- Fixed half of a drone arm's fold joint; the outer arm swings 115° on it.
- Datum: tube axis at the pivot's station, x outboard, z up. The pivot is upright at y = -30.
- Inner tube: 35 mm, ending at x = -45; 3 mm pin at x = -77.5, from +y.
- Clamp band: 39.05 mm bore, 7 mm wide, at the inboard end.
- Lock collar: M42 x 2, 12 mm of travel. When tight its cone runs from 42.5 mm at x = -44 to 44.8 mm at x = -34. A 39 x 2 O-ring drags on it.
- Moving half: a half-round tongue on the +y side from x = -43, a full ring of 45 mm from x = -7, and a knuckle of 7 mm radius, 16 mm high over its bushes.
- Pivot: 6 mm, 35 mm shoulder. An 8 mm plunger lifts the knuckle from below with 1,050 N.
- Load: 170 N up, 370 mm outboard.
- Outdoors; 1,800 a year.

A round sleeve with a lug to one side has a keyhole section, so I extrude it in 6061, then turn the outside and mill the fork. Cutting it from solid bar would waste far more at 1,800 a year.

The thinnest full rings are 39 mm over a 35.1 mm bore, under the O-ring groove and at the neck's root. At the neck, 170 N x 444 mm / 2,003 mm³ gives 38 MPa, even with no help from the tube.

The fork is 29.8 mm high with a 16.2 mm slot, which leaves cheeks of nearly 7 mm. The lower cheek is bored 8 mm to guide the plunger. The slot's floor is placed so that the knuckle stops on its edge at 115°.

This sleeve's cone is set back 1 mm, which makes it 0.11 mm lower in radius than the tongue's. The collar therefore meets the tongue first and draws it down. A 2 mm slit, 9 mm long, lets the band close the neck.

The model, in build123d:

```python
"""Inner sleeve."""

import math
from build123d import *

TUBE_BORE = 31
TUBE_SEAT = 35.1
PIN_D = 3
PIN_L = 6
FOLD_ANGLE = 115
PIVOT_Y, KNUCKLE_R = -30, 7
FORK_H, KNUCKLE_H = 29.8, 14
PIVOT_D = 6
BUSH_D = 8
BUSH_FLANGE_T = 1
SLOT_PLAY = 0.2
SLOT_TOP = KNUCKLE_H / 2 + BUSH_FLANGE_T
SLOT_BOTTOM = -SLOT_TOP - SLOT_PLAY
SLEEVE_D = 45
NECK_D = 39
NECK_L, SLIT_W, SLIT_L = 10, 2, 9
INNER_START = -84
FORK_START = -22
INNER_SEAT_END = -45
TONGUE_START, SPLIT_GAP = -43, 0.3
THREAD_D = 42
GROOVE_D, GROOVE_START, GROOVE_W = 39, -48, 3
CONE_D, CONE_START, CONE_END = 42.5, -44, -33
CONE_SETBACK = 1  # of the inner sleeve's cone: the collar meets the tongue first, and draws it down
BAND_W = 7
LEAD_IN = 0.5
FORK_FLOOR = -KNUCKLE_R * math.tan(math.radians(FOLD_ANGLE / 2))  # the folded knuckle stops on its edge
INNER_PIN_X = INNER_START + NECK_L - BAND_W / 2
MAX = (Align.CENTER, Align.CENTER, Align.MAX)


def turned(outline, axis=Axis.Z):
    """A solid of revolution from (radius, height) points about Z, or from (station, radius) points about X."""
    with BuildPart() as part:
        with BuildSketch(Plane.XZ):
            with BuildLine():
                Polyline(*outline, close=True)
            make_face()
        revolve(axis=axis)
    return part.part


FROM_Y = Rot(-90, 0, 0)
INNER_PIN = Pos(INNER_PIN_X, NECK_D / 2, 0) * FROM_Y


def sleeve_section():
    """The extruded keyhole section of both sleeves, in Y and Z."""
    with BuildSketch() as section:
        Circle(SLEEVE_D / 2)
        Rectangle(KNUCKLE_R - PIVOT_Y, FORK_H, align=(Align.MAX, Align.CENTER))
        fillet(section.vertices().filter_by(lambda v: PIVOT_Y < v.X < 0), 1)
        Circle(TUBE_BORE / 2, mode=Mode.SUBTRACT)
    return section.sketch


def inner_sleeve_outside():
    neck_end, lug = INNER_START + NECK_L, 2 * KNUCKLE_R - PIVOT_Y
    return [(INNER_START, NECK_D / 2 - LEAD_IN), (INNER_START + LEAD_IN, NECK_D / 2), (neck_end, NECK_D / 2), (neck_end, THREAD_D / 2 - 1), (neck_end + 1, THREAD_D / 2),
            (GROOVE_START, THREAD_D / 2), (GROOVE_START, GROOVE_D / 2), (GROOVE_START + GROOVE_W, GROOVE_D / 2), (GROOVE_START + GROOVE_W, THREAD_D / 2),
            (CONE_START + CONE_SETBACK, CONE_D / 2), (CONE_END + CONE_SETBACK, SLEEVE_D / 2), (FORK_START, SLEEVE_D / 2), (FORK_START, lug)]


with BuildPart() as sleeve:
    add(turned([(INNER_START, TUBE_BORE / 2), *inner_sleeve_outside()[:-1], (FORK_START, TUBE_BORE / 2)], Axis.X), rotation=(-90, 0, 0))
    extrude(Plane.YZ.offset(FORK_START) * sleeve_section(), KNUCKLE_R - FORK_START)
    add(turned([(INNER_START, 0), (INNER_START, TUBE_SEAT / 2 + LEAD_IN), (INNER_START + LEAD_IN, TUBE_SEAT / 2), (INNER_SEAT_END, TUBE_SEAT / 2), (INNER_SEAT_END, 0)], Axis.X), mode=Mode.SUBTRACT)
    with BuildSketch():  # room for the other sleeve's tongue and ring, and the fork's round end
        with Locations((TONGUE_START - SPLIT_GAP, 0)):
            Rectangle(SLEEVE_D * 2, SLEEVE_D, align=Align.MIN)
        with Locations((-KNUCKLE_R - SPLIT_GAP, PIVOT_Y + KNUCKLE_R)):
            Rectangle(SLEEVE_D, SLEEVE_D, align=Align.MIN)
        with Locations((0, PIVOT_Y)):
            Rectangle(SLEEVE_D, 4 * KNUCKLE_R, align=(Align.MIN, Align.CENTER))
            Circle(KNUCKLE_R, mode=Mode.SUBTRACT)
    extrude(amount=SLEEVE_D, both=True, mode=Mode.SUBTRACT)
    with Locations((FORK_FLOOR, PIVOT_Y, SLOT_BOTTOM)):
        Box(SLEEVE_D, -2 * PIVOT_Y, SLOT_TOP - SLOT_BOTTOM, align=(Align.MIN, Align.CENTER, Align.MIN), mode=Mode.SUBTRACT)
    with Locations((0, PIVOT_Y, 0)):
        Hole(PIVOT_D / 2, FORK_H)
        Cylinder(BUSH_D / 2, FORK_H, align=MAX, mode=Mode.SUBTRACT)  # the lower cheek guides the plunger
    with Locations(INNER_PIN):
        Hole(PIN_D / 2, PIN_L)
    with BuildSketch():  # the slit that lets the band close the neck
        with Locations((INNER_START, 0)):
            SlotOverall(2 * SLIT_L, SLIT_W)
    extrude(amount=-SLEEVE_D, mode=Mode.SUBTRACT)

result = sleeve.part
```
